- Front half of the hollow tower on a robotic mower's charging station. It carries the charging pins and covers the electronics. Outdoors, sun and rain; 20,000 a year.
- Datum: joint plane with the rear half. x runs toward the mower, y from the middle, z up from the foot.
- Joint outline: y ±75 at z 0, ±60 at z 138, ±45 from z 140 to the top at 145. The rear half has a lip 4 mm long, 1.35 mm inside this outline, and takes four 3.5 mm screws at y ±45, z 129 and y ±58, z 24.
- Charging head: bears at x 48, with two M4 studs at y ±20, z 116.
- Base: M5 screws from below at x 19, y ±63. The rear half's own nuts, at x −14, y ±53, must be kept from sliding out.
- Hood: on top, two 3.5 mm screws from inside at x 15, y ±14.
- Load: 100 N rearward at z 137. The tower's rear edge is at x −23.

Sun, rain and the many seats inside call for a moulding in ASA, with 2.5 mm walls. It draws along x and opens at the joint. The nut pockets, the slots for foot and hood screws and the rebate for the lip all open there too, so the core forms them without slides.

The push gives 100 × 137 = 13,700 N mm at the foot. Over 42 mm to the rear edge, the two front screws take about 163 N each. That is why they pull on steel M5 nuts in roofed pockets, not on threads in plastic. Two fingers reach across the joint and shut the rear half's nuts in.

The joint screws sit in tunnels 7.2 mm wide that end in a 3 mm web, so short screws reach the rear half. The head stands 20 mm ahead of the column, and its underside slopes. An 84 mm wide opening in the floor lets a driver reach the hood's screws.

CAD program (CadQuery, mm):

```python
"""Tower front, placed as in the whole station: the joint plane is at x = 392, the mower lies toward smaller x, and the foot is at z = 32."""

from math import cos, radians, tan
import cadquery as cq

FINE = 0.6  # degrees
CLEAR_D = 3.9
CHARGE_Y = 20
CHARGE_Z = 148
FOOT_Z = 32
TOWER = [(-75, FOOT_Z, 0), (75, FOOT_Z, 0), (60, 170, 7), (45, 172, 1), (45, 177, 2), (-45, 177, 2), (-45, 172, 1), (-60, 170, 7)]
HEAD_X, COLUMN_X, SEAM_X, HEAD_Z, NECK_Z, TOWER_WALL = 344, 364, 392, 127, 177, 2.5
TOWER_SCREWS = [(s * y, z) for y, z in ((45, 161), (58, 56)) for s in (-1, 1)]
FOOT_SCREWS = [(x, s * y) for x, y in ((373, 63), (406, 53)) for s in (-1, 1)]
HOOD_SCREWS = [(377, -14), (377, 14)]
LAP_L, LAP_PLAY = 4, 0.1  # the tower's back laps under its front


def lean(height, draft=FINE):
    return abs(height) * tan(radians(draft))


def oblong(x, y, length, width, r=0):
    return [(x + i * length / 2, y + j * width / 2, r) for i, j in ((-1, -1), (1, -1), (1, 1), (-1, 1))]


def corner_ways(corners):
    """Each corner with the directions in which the outline reaches and leaves it."""
    points = [cq.Vector(*c[:2]) for c in corners]
    return [(p, (p - points[k - 1]).normalized(), (points[(k + 1) % len(points)] - p).normalized()) for k, p in enumerate(points)]


def grown(corners, grow):
    """An outline of corners (u, v, radius), anticlockwise and moved outward all round."""
    if sum(a[0] * b[1] - b[0] * a[1] for a, b in zip(corners, [*corners[1:], corners[0]])) < 0:
        corners = corners[::-1]
    out = []
    for corner, (p, a, b) in zip(corners, corner_ways(corners)):
        p = p + cq.Vector(a.y + b.y, -a.x - b.x) * (grow / (1 + a.dot(b)))
        out.append((p.x, p.y, max(corner[2] + (grow if a.cross(b).z > 0 else -grow), 0.4) if any(corner[2:]) else 0))
    return out


def sketch(corners, at=0, grow=0, plane="XY"):
    """A closed outline with rounded corners, on a plane's offset."""
    corners, turns = grown(corners, grow), []
    for (_, _, r), (p, a, b) in zip(corners, corner_ways(corners)):
        half = a.getAngle(b) / 2
        turns.append((p - a * (r * tan(half)), p + (b - a).normalized() * (r * (1 / cos(half) - 1)), p + b * (r * tan(half))) if r else (p,))
    start = turns[0][-1]
    outline = cq.Workplane(plane).workplane(offset=at).moveTo(start.x, start.y)
    for turn in [*turns[1:], turns[0]]:
        outline = outline.lineTo(turn[0].x, turn[0].y)
        if len(turn) > 1:
            outline = outline.threePointArc(turn[1], turn[2])
    return outline.close()


def loft(*sketches):
    return cq.Workplane(obj=cq.Solid.makeLoft([s.val() for s in sketches], True))


def drafted(corners, start, end, draft=FINE, grow=0):
    """Extrudes an outline (y, z) from x = start to end; it narrows by the draft."""
    return loft(sketch(corners, start, grow, "YZ"), sketch(corners, end, grow - lean(end - start, draft), "YZ"))


def pins(points, root, tip, d):
    """Round bosses or cored holes along x, d across at the tip and wider at the root."""
    high = tip - root
    return cq.Workplane(obj=cq.Compound.makeCompound(
        [cq.Solid.makeCone(d / 2 + lean(high), d / 2, high, cq.Vector(root, y, z), cq.Vector(1, 0, 0)) for y, z in points]
    ))


def tower_half(wall):
    """The tower from its seam to the face at HEAD_X, or the room in it."""
    tip = HEAD_X + wall

    def section(z):
        flank = 75 - (z - FOOT_Z) * 15 / 139 - wall + 0.6
        return sketch([(tip, -flank, 9 - wall), (tip, flank, 9 - wall), (SEAM_X + 5, flank + 0.8), (SEAM_X + 5, -flank - 0.8)], z)

    under_head = sketch(
        [(330, 10), (330, HEAD_Z + 12 + wall), (COLUMN_X + wall, HEAD_Z + wall, 6 + wall), (COLUMN_X + wall, 10)], plane="XZ"
    ).extrude(200, both=True)
    return drafted(TOWER, SEAM_X, tip, grow=-wall).intersect(loft(section(20), section(190))).cut(under_head)


def screw_slots(body, points, z0, z1, width):
    """Slots that open at the tower's seam."""
    for x, y in points:
        end = x - width / 2
        slot = [(end, y - width / 2, width / 2 - 0.2), (SEAM_X, y - width / 2 - 0.25), (SEAM_X, y + width / 2 + 0.25), (end, y + width / 2, width / 2 - 0.2)]
        body = body.cut(sketch(slot, z0).extrude(z1 - z0))
    return body


def nut_seats(body, points, facing, wall):
    """Roofed pockets for this half's foot nuts, and fingers that shut the other half's in theirs."""
    for x, y in points:
        pocket = drafted(oblong(y, FOOT_Z + 6.5, 12.8, 11, 1), wall - 0.5, SEAM_X - 3)
        body = body.union(pocket.cut(drafted(oblong(y, FOOT_Z + 4, 8.2, 11.4), x - 4.8, SEAM_X, -FINE)))
    for x, y in facing:
        body = body.union(drafted(oblong(y, FOOT_Z + 4.5, 2.4, 7), wall - 0.5, x - 4.8))
    return screw_slots(body, points, FOOT_Z - 1, FOOT_Z + 4, 5.4)


def lap():
    """The rebate that the lip of the tower's back enters. The floor has none, and drains."""
    return (
        drafted(TOWER, SEAM_X, SEAM_X - LAP_L - 3 * LAP_PLAY, grow=-TOWER_WALL / 2)
        .cut(drafted(TOWER, SEAM_X, SEAM_X - LAP_L - 1, -FINE, -TOWER_WALL - 5 * LAP_PLAY))
        .cut(drafted(oblong(0, FOOT_Z, 200, 2 * (TOWER_WALL + 1 - 3 * LAP_PLAY)), SEAM_X, SEAM_X - LAP_L - 1, -FINE))
    )


body = tower_half(0).cut(tower_half(TOWER_WALL)).cut(lap())
for y, z in TOWER_SCREWS:
    face = HEAD_X if z > HEAD_Z else COLUMN_X
    body = body.union(pins([(y, z)], face + 1, SEAM_X, 11))
    body = body.cut(pins([(y, z)], face, SEAM_X - 3, 7.2))
body = body.cut(pins(TOWER_SCREWS, SEAM_X - 3, SEAM_X, CLEAR_D))
body = body.cut(pins([(s * CHARGE_Y, CHARGE_Z) for s in (-1, 1)], HEAD_X, HEAD_X + TOWER_WALL, 4.3))
body = nut_seats(body, FOOT_SCREWS[:2], FOOT_SCREWS[2:], COLUMN_X + TOWER_WALL)
body = screw_slots(body, HOOD_SCREWS, NECK_Z - 4, NECK_Z + 1, CLEAR_D)
body = body.cut(drafted(oblong(0, FOOT_Z, 110 - 26, 7), SEAM_X, COLUMN_X + 6))  # lets a driver reach the hood's screws

result = body
```
